- Holds a wheel's gearmotor in the wall of a mower's sealed housing and supports the output shaft. 60,000 a year.
- Datum: the gearbox's front face, on the shaft's axis; outward is positive.
- Gearbox: 42 mm across, four M3 threads on a 36 mm circle. A collar on its face, 23.8 mm across and 2.5 mm high, enters the mount's bore and backs the bearing's outer ring. Nylon washers, 6 mm across and 0.5 mm thick, seal the screws under their heads.
- Shaft: 12 mm, in a 6901 bearing (24 × 6) from 2.5 to 8.5 mm, and a 12 × 22 × 7 lip seal outside it.
- Housing: flat at the datum, 48 mm port, four pilot holes for 3.9 mm screws on a 50 mm square. The port's mouth narrows from 52.1 mm across at the face to 50.8 mm at 2 mm deep. A 47 × 2 O-ring sits in a port groove 50.8 mm across, 2 to 4.6 mm deep.
- The wheel's hub begins at 25 mm.
- Loads: 7.5 N m of torque; 110 N on the wheel, 42 mm out.
- Hosed, and wet with grass.

Both the bearing and the seal need seats that keep their size in the wet. PBT-GF30 takes up little water, so I mould the mount in it and bore only the 24 mm bearing seat.

A 62 mm square plate, 3.5 mm thick, takes both screw patterns. At 7.5 N m each gearbox screw carries 7.5 / (4 × 0.018) = 104 N. Each housing screw, 35 mm from the axis, carries 53 N.

The nose stands 18.5 mm high, short of the hub. Four ribs brace it against the wheel's tilting load. A shoulder with a 20 mm bore separates bearing and seal. The seal's seat is moulded at 21.8 mm, which allows for the scatter of a moulded bore under the rubber-covered seal.

Behind the plate, a 9 mm spigot surrounds the gearbox. Its first 2 mm are 50.4 mm across and push the O-ring into its groove, where it is squeezed by about a fifth.

CAD program (CadQuery, mm):

```python
"""Motor mount. Seats for a 6901 bearing (24 N7, bored; stock is what the mould leaves in it) and a 12 x 22 x 7 lip seal; the spigot enters the tub's port,
and its shoulder pushes the greased O-ring past the port's lead-in."""

import math
import cadquery as cq

BIG = (3.9, 3.1, 4.5, 8)
GEAR_D = 42
GEAR_PCD = 36
MOUNT_HALF, MOUNT_PITCH, MOUNT_T, PORT_D = 31, 25, 3.5, 48
PORT_GLAND, PORT_LEAD = (50.8, 2.6), (2, 18)                                    # seat of a 47 x 2 O-ring, across and long; its lead-in to ISO 3601-2, long and degrees
SIDES = (-1, 1)


def tan(degrees):
    return math.tan(math.radians(degrees))


def polar(r, degrees, at=(0, 0)):
    return at[0] + r * math.cos(math.radians(degrees)), at[1] + r * math.sin(math.radians(degrees))


def turned(*points):
    """A body of revolution about z through (radius, z)."""
    return cq.Workplane("XZ").polyline(points).close().revolve(360, (0, 0, 0), (0, 1, 0))


def ribs(r0, r1, thick, z_tip, z_root, draft=0.6):
    """Four straight radial walls from r0 to r1, thick at their tips."""
    spread = 2 * (z_tip - z_root) * tan(draft)
    return (
        cq.Workplane("XY", origin=(0, 0, z_root))
        .polarArray((r0 + r1) / 2, 45, 360, 4)
        .rect(r1 - r0 + spread, thick + spread)
        .extrude(z_tip - z_root, taper=draft)
    )


def holes(points, d, depth):
    return cq.Workplane("XY").pushPoints(points).circle(d / 2).extrude(depth)


MOUNT_SCREWS = [(a * MOUNT_PITCH, b * MOUNT_PITCH) for a in SIDES for b in SIDES]
GEAR_SCREWS = [polar(GEAR_PCD / 2, a) for a in range(0, 360, 90)]
BEARING_D, BEARING_W, BEARING_Z, SEAL_Z = 24, 6, 2.5, 11
SEAL_SEAT = 21.8        # 0.2 under the rubber-covered seals, for the scatter of a moulded bore
stock = 0

mouth, seat, shoulder = BEARING_D / 2 - stock / 2, BEARING_D / 2 - stock, PORT_GLAND[0] / 2 - 0.2

plate = cq.Sketch().rect(2 * MOUNT_HALF, 2 * MOUNT_HALF).vertices().fillet(6)
boss = turned((0, 1), (14.7, 1), (14.4, SEAL_Z + 7.5), (0, SEAL_Z + 7.5))
spigot = turned(
    (GEAR_D / 2 + 0.2, 0),
    (shoulder, 0),
    (shoulder, -PORT_GLAND[1] if False else -PORT_LEAD[0]),
    (PORT_D / 2 - 0.15, -PORT_LEAD[0]),
    (PORT_D / 2 - 0.25, -8),
    (PORT_D / 2 - 0.8, -9),
    (GEAR_D / 2 + 0.35, -9),
) if False else turned(
    (GEAR_D / 2 + 0.2, 0),
    (shoulder, 0),
    (shoulder, -PORT_LEAD[0]),
    (PORT_D / 2 - 0.15, -PORT_LEAD[0]),
    (PORT_D / 2 - 0.25, -8),
    (PORT_D / 2 - 0.8, -9),
    (GEAR_D / 2 + 0.35, -9),
)
bore = turned(
    (0, -1),
    (12.5, -1),
    (12.5, 0),
    (mouth, 12.5 - mouth),
    (seat, BEARING_Z + BEARING_W),
    (10, BEARING_Z + BEARING_W),
    (10, SEAL_Z),
    (SEAL_SEAT / 2, SEAL_Z),
    (SEAL_SEAT / 2, SEAL_Z + 7),
    (11.4, SEAL_Z + 7.5),
    (11.4, SEAL_Z + 8),
    (0, SEAL_Z + 8),
)

mount = (
    cq.Workplane("XY")
    .placeSketch(plate)
    .extrude(MOUNT_T, taper=1)
    .union(boss)
    .union(spigot)
    .union(ribs(13.5, 27, 2, MOUNT_T + 6, 1))
    .cut(bore)
    .cut(holes(MOUNT_SCREWS, BIG[2], MOUNT_T))
    .cut(holes(GEAR_SCREWS, 3.4, MOUNT_T))
)

result = mount
```
